When a field robot levels itself, a lift turns a rocker on a fixed steel post. The rocker's pin needs a bearing in that post.

- The post is 20 mm thick, with a reamed 12 mm hole through it.
- The pin is a hardened shoulder, 8 mm in diameter.
- The rocker's two plates stand 22 mm apart, one on each side of the post. They must turn freely and must not rub on its paint.
- Load: about 2 kN when the wheel is at full bump.
- Motion: 52° at most, at about 2° a second, and only while levelling.
- Dust and rain; nobody will grease it.
- 12 a year.

Slow, rare motion without grease suits a plain plastic bush. Acetal runs dry on hardened steel and takes up little water. The pressure is 2,000 N / (8 × 21 mm) = 12 MPa, and only at full bump.

The bush is 21 mm long. It stands out 0.5 mm on each side of the post, so the plates meet plastic before paint, and 0.5 mm of float remains at each end.

Outside it measures 12.1 mm, for a press fit in the 12 mm hole. Pressing it in closes the bore, so this is turned to 8.2 mm and ends near 8.1. Chamfers of 0.4 mm lead it into the post from either end. Bore and seat are turned in one chucking from rod, which keeps them concentric.

The model, in build123d:

```python
"""Rocker bush."""

from build123d import *

SMALL_PIN_D = 8
END_FLOAT = 0.5
FORK = 22
ROCKER_BUSH_D = 12
BUSH_GRIP = 0.1
BUSH_PLAY = 0.2


def outline(points):
    area = sum(a[0] * b[1] - b[0] * a[1] for a, b in zip(points, [*points[1:], points[0]]))
    return Face(Wire.make_polygon(points if area > 0 else points[::-1]))


def section(points):
    """Half a turned piece, as radius and height."""
    return Plane.XZ * outline(points)


with BuildPart() as bush:
    r, hole, end = (ROCKER_BUSH_D + BUSH_GRIP) / 2, (SMALL_PIN_D + BUSH_PLAY) / 2, FORK / 2 - END_FLOAT
    revolve(section([(hole, -end), (r - 0.4, -end), (r, 0.4 - end), (r, end - 0.4), (r - 0.4, end), (hole, end)]), Axis.Z)

result = bush.part
```
